A chiller's submerged pump has two wheels on one shaft. We want the body that houses both and keeps their liquids apart. Millimetres from the shaft's axis and the top of the lower cover plate.
- Lower wheel: 50 diameter, z 1 to 7.5, fed through the lower plate. It delivers 6 L/min, at up to 0.35 bar, to a 10 mm hole in the upper plate at x 40.
- Upper wheel: 34 diameter, z 12 to 18.5, fed from above. It throws its liquid into the tank all round.
- The hubs, 11 diameter, meet between the wheels.
- The upper plate lies at z 19.5. Four M4 screws at (±22, ±29) clamp the stack.
- The pump lifts out through a hatch spanning x -53.5 to 68.5 and y -37 to 38, less a 37 mm radius round (70, -44).
- Water or glycol at -10 to 40 °C.
- 2,000 a year; a small mould is affordable.

The wheels need one closed chamber and one open one, back to back. A single moulding in glass-filled PP gives both, with a wall between them that a mould can form from two sides.

That wall is 2.5 mm thick and leaves 1 mm to each wheel. The hubs pass through a 12.2 mm hole without touching; what leaks through the 0.6 mm gap returns to the tank.

The lower chamber is 55 mm wide, 2.5 mm clear of the wheel's rim. Its wall thins to 2.2 mm with the draft, where 0.35 bar gives 0.035 x 27.6 / 2.2 = 0.44 MPa. A channel 11 mm wide and 8.5 mm deep leads to the outlet at about 1 m/s, and a tube carries it up past the second chamber.

The upper chamber is a ring with four 10 mm gaps, open to the tank. Posts 8.5 mm high on both faces carry the screws' force. The hexagonal outline clears the hatch's cut corner, which a rectangle as long and wide would foul.

The model, in build123d:

```python
"""Pump casing. Here z = 0 is the underside of the wall between the chambers, 8.5 above the top of the lower cover plate."""

import math
from build123d import *

CLEAR = {3: 3.4, 4: 4.5, 5: 5.5, 6: 6.6}
CHAMBER = 8.5
PLASTIC = 2.5
DRAFT = 1
ROOT = 0.6
PRESSURE_D = 50
SUCTION_D = 34
HUB_D = 11
TIP_GAP = 2.5
PILLARS = [(x, y) for x in (-22, 22) for y in (-29, 29)]
RISER_X = 40
RISER_BORE = 10
UP = (Align.CENTER, Align.CENTER, Align.MIN)


def to_floor(x, y, z):
    return Location((x, y, z), (180, 0, 0))


def roots(part, *heights):
    """The inside corners of a moulding that lie at these heights."""
    return [edge for z in heights for edge in part.edges().filter_by_position(Axis.Z, z - 0.01, z + 0.01)
            if edge.bounding_box().size.Z < 0.01 and edge.is_interior]


def pump_plate(t, holes):
    with BuildPart() as plate:
        with BuildSketch() as outline:
            Polygon((56, 0), (26, 35), (-26, 35), (-56, 0), (-26, -35), (26, -35), align=None)
            fillet(outline.vertices(), 12)
        extrude(amount=t)
        for x, d in holes:
            with Locations((x, 0)):
                Hole(d / 2)
        with Locations(*PILLARS):
            Hole(CLEAR[4] / 2)
    return plate.part


def boss(bore, height, wall=PLASTIC):
    """A moulded tube, drafted inside and out."""
    lean = height * math.tan(math.radians(DRAFT / 2))
    with BuildPart() as tube:
        Cone(bore / 2 + wall, bore / 2 + wall - lean, height, align=UP)
        Cone(bore / 2, bore / 2 + lean, height, align=UP, mode=Mode.SUBTRACT)
    return tube.part


with BuildPart() as casing:
    add(pump_plate(PLASTIC, [(0, HUB_D + 1.2), (RISER_X, RISER_BORE)]))
    for wall, taper, mode in ((PLASTIC, DRAFT, Mode.ADD), (0, -DRAFT, Mode.SUBTRACT)):  # pressure chamber and its outlet
        with BuildSketch(Plane.XY.rotated((180, 0, 0))):
            Circle(PRESSURE_D / 2 + TIP_GAP + wall)
        extrude(amount=CHAMBER, taper=taper, mode=mode)
        with BuildSketch(Plane.XY.rotated((180, 0, 0))):
            SlotCenterPoint((RISER_X - 11, 6.5), (RISER_X, 0), RISER_BORE + 1 + 2 * wall)
        extrude(amount=CHAMBER, taper=taper, mode=mode)
    with BuildSketch(Plane.XY.offset(PLASTIC)):  # suction chamber, open to the tank on four sides
        Circle(SUCTION_D / 2 + TIP_GAP + PLASTIC)
        Circle(SUCTION_D / 2 + TIP_GAP, mode=Mode.SUBTRACT)
        for angle in (0, 90):
            Rectangle(PRESSURE_D, 10, rotation=angle, mode=Mode.SUBTRACT)
    extrude(amount=CHAMBER, taper=DRAFT)
    with Locations((RISER_X, 0, PLASTIC)):
        add(boss(RISER_BORE, CHAMBER))
    with Locations(*[(x, y, PLASTIC) for x, y in PILLARS], *[to_floor(x, y, 0) for x, y in PILLARS]):
        add(boss(CLEAR[4], CHAMBER))
    fillet(roots(casing.part, 0, PLASTIC), ROOT)

result = casing.part
```
